This link joins a fixed shaft to a moving one in the lift of a 600 kg robot. The two shafts are parallel, 20 mm in diameter and 56 mm apart. Along both, the room between a shoulder and the next part is 16.9 mm. The floor of the frame lies 21 mm below the fixed shaft's axis. The link swings through about 42 degrees each time the lift rises, and carries up to 8 kN, in push or in pull. It works indoors and should need no grease. With four in each robot, 1,600 are made a year.

With dry running asked for, I plan a bought PTFE-lined flanged bush, 20 × 23, in each eye. Its 1.5 mm flange and a 15 mm link fill 16.5 of the 16.9 mm, which leaves 0.2 mm of play each side.

The link is laser-cut from S355 plate, faced to 15 mm, and both eyes are bored to 23 mm. A small chamfer at each mouth, on one side, leads the bush in. The blank is then plated.

The eyes have a radius of 17 mm, which clears the frame's floor by 4. Beside the bore 2 × 5.5 × 15 = 165 mm² is left, so 8 kN gives 48 MPa. The bar between the eyes is 24 mm wide and carries 22 MPa. The bush sees 8,000 / (20 × 16.5) = 24 MPa. R 8 fillets blend bar and eyes.

The model, in FreeCAD:

```python
"""Lower link."""

import math
import FreeCAD as App
import Part
from FreeCAD import Vector

BUSH_D = 23
LINK_T = 15
EYE_R = 17
LINK_W = 24
LOWER_LINK = 56


def link_outline(length, eye=EYE_R, wide=LINK_W):
    r = 8
    # centre of the fillet between the eye and the side of the link
    cy = wide / 2 + r
    cx = math.sqrt((eye + r) ** 2 - cy ** 2)
    centre = Vector(cx, cy, 0)
    side = Vector(cx, wide / 2, 0)
    rim = centre * (eye / (eye + r))
    middle = centre + (side + rim - centre * 2).normalize() * r

    def right(p):
        return Vector(length - p.x, p.y, 0)

    def below(p):
        return Vector(p.x, -p.y, 0)

    edges = [
        Part.LineSegment(side, right(side)),
        Part.Arc(right(side), right(middle), right(rim)),
        Part.Arc(right(rim), Vector(length + eye, 0, 0), below(right(rim))),
        Part.Arc(below(right(rim)), below(right(middle)), below(right(side))),
        Part.LineSegment(below(right(side)), below(side)),
        Part.Arc(below(side), below(middle), below(rim)),
        Part.Arc(below(rim), Vector(-eye, 0, 0), rim),
        Part.Arc(rim, middle, side),
    ]
    return Part.Face(Part.Wire([e.toShape() for e in edges]))


def link(length, bore=BUSH_D, **shape):
    part = link_outline(length, **shape).extrude(Vector(0, 0, LINK_T))
    sink = bore / 2 + 0.4
    for x in (0, length):
        part = part.cut(Part.makeCylinder(bore / 2, LINK_T + 2, Vector(x, 0, -1)))
        # 90 degree countersink
        part = part.cut(Part.makeCone(0, sink, sink, Vector(x, 0, LINK_T - sink)))
    return part


result = link(LOWER_LINK)
Part.show(result)
```
